We need the piece that holds the closing panel at each end of a mobile robot's base. Take the underside of the bottom plate as z = 0 and the panel's rear face as y = 0, with the robot's inside toward -y.

The panel is 330 mm wide, 45 mm high, 1.5 mm thick and weighs 0.2 kg. Its eight M3 x 6 screws sit at x = ±62 and ±148, z = -16 and -39, and go in from outside; nobody can hold a nut behind. The plate offers M4 threads at x = ±135, y = -15.

Between x = ±93, moving parts come within 6 mm of the panel's rear face and 4 mm of the plate. Fixed switches under the plate begin 23 mm behind that face. Neighbouring blocks leave 331 mm of width.

A bumper takes all collisions. The floor is mopped daily. 120 a year.

The panel needs an upright face under a horizontal plate, so an angle does the job. I laser cut it from 2 mm DC01, fold it once and powder coat it against mop water. It is 330 mm long.

The web reaches 46 mm down, past the lower screw row at -39. It carries eight clinch nuts in 4.2 mm holes, so the panel comes off from outside. Web and nut bodies together take 3.5 mm of the 6 mm in front of the moving parts. The screws' ends stand out 1 mm further, which leaves 1.5 mm, so no longer screws may go in. The flange takes 2 of the 4 mm under the plate.

The flange is 22 mm deep and ends 1 mm short of the switches. Its two 4.5 mm holes lie 15 mm behind the face, which leaves the screw heads clear of the bend and 7 mm to the edge.

The middle of the web has a window of 96 x 24 mm. It ends 14 mm short of the inner nuts' centres.

The model, in FreeCAD:

```python
"""End bracket."""

import math

import FreeCAD as App
import Part
from FreeCAD import Vector

CLEARANCE = {3: 3.4, 4: 4.5, 5: 5.5, 6: 6.6, 8: 9}
CLINCH = {3: (4.2, 6.3, 1.5), 4: (5.4, 7.9, 2), 5: (6.4, 8.7, 2), 6: (8.7, 11, 4)}  # shank, body, height
PLATE_Z = 100
APRON_LOW = 53
APRON_HALF = 165
APRON_Y = 244
APRON_SCREW_X, APRON_SCREW_Z = (62, 148), (61, 84)
END_BRACKET_SCREWS = (135, 229)
END_BRACKET_T, END_BRACKET_FLANGE = 2, 22
Y = Vector(0, 1, 0)
Z = Vector(0, 0, 1)


def pair(x, *rest):
    return [(x, *rest), (-x, *rest)]


def bores(d, starts, way, depth):
    return [Part.makeCylinder(d / 2, depth, Vector(*p), way) for p in starts]


def bent(low, flange, t, x):
    """The section of a bent strip: the metal lies inside the corner at y = z = 0, the inside radius is t."""
    def point(y, z):
        return Vector(x, y, z)

    def bend(r, start, end):
        middle = -2 * t + r * math.sqrt(0.5)
        return Part.Arc(start, point(middle, middle), end).toShape()

    a, b, c, d = point(0, low), point(0, -2 * t), point(-2 * t, 0), point(-flange, 0)
    e, f, g, h = point(-flange, -t), point(-2 * t, -t), point(-t, -2 * t), point(-t, low)
    return Part.Face(Part.Wire([
        Part.makeLine(a, b),
        bend(2 * t, b, c),
        Part.makeLine(c, d),
        Part.makeLine(d, e),
        Part.makeLine(e, f),
        bend(t, f, g),
        Part.makeLine(g, h),
        Part.makeLine(h, a),
    ]))


def oblong(width, height, r, z, t):
    """A rounded oblong through the upright leg, centred at height z."""
    block = Part.makeBox(width, t, height, Vector(-width / 2, -t, z - height / 2))
    corners = [e for e in block.Edges if e.BoundBox.XLength < 0.01 and e.BoundBox.ZLength < 0.01]
    return block.makeFillet(r, corners)


APRON_HOLES = [(side * x, z) for side in (1, -1) for x in APRON_SCREW_X for z in APRON_SCREW_Z]

t = END_BRACKET_T
bracket = bent(APRON_LOW + 1 - PLATE_Z, END_BRACKET_FLANGE, t, -APRON_HALF).extrude(Vector(2 * APRON_HALF, 0, 0))
cuts = bores(CLEARANCE[4], pair(END_BRACKET_SCREWS[0], END_BRACKET_SCREWS[1] - APRON_Y, 0), -Z, t)
cuts += bores(CLINCH[3][0], [(x, 0, z - PLATE_Z) for x, z in APRON_HOLES], -Y, t)
cuts.append(oblong(96, 24, 5, sum(APRON_SCREW_Z) / 2 - PLATE_Z, t))

result = bracket.cut(cuts)
Part.show(result)
```
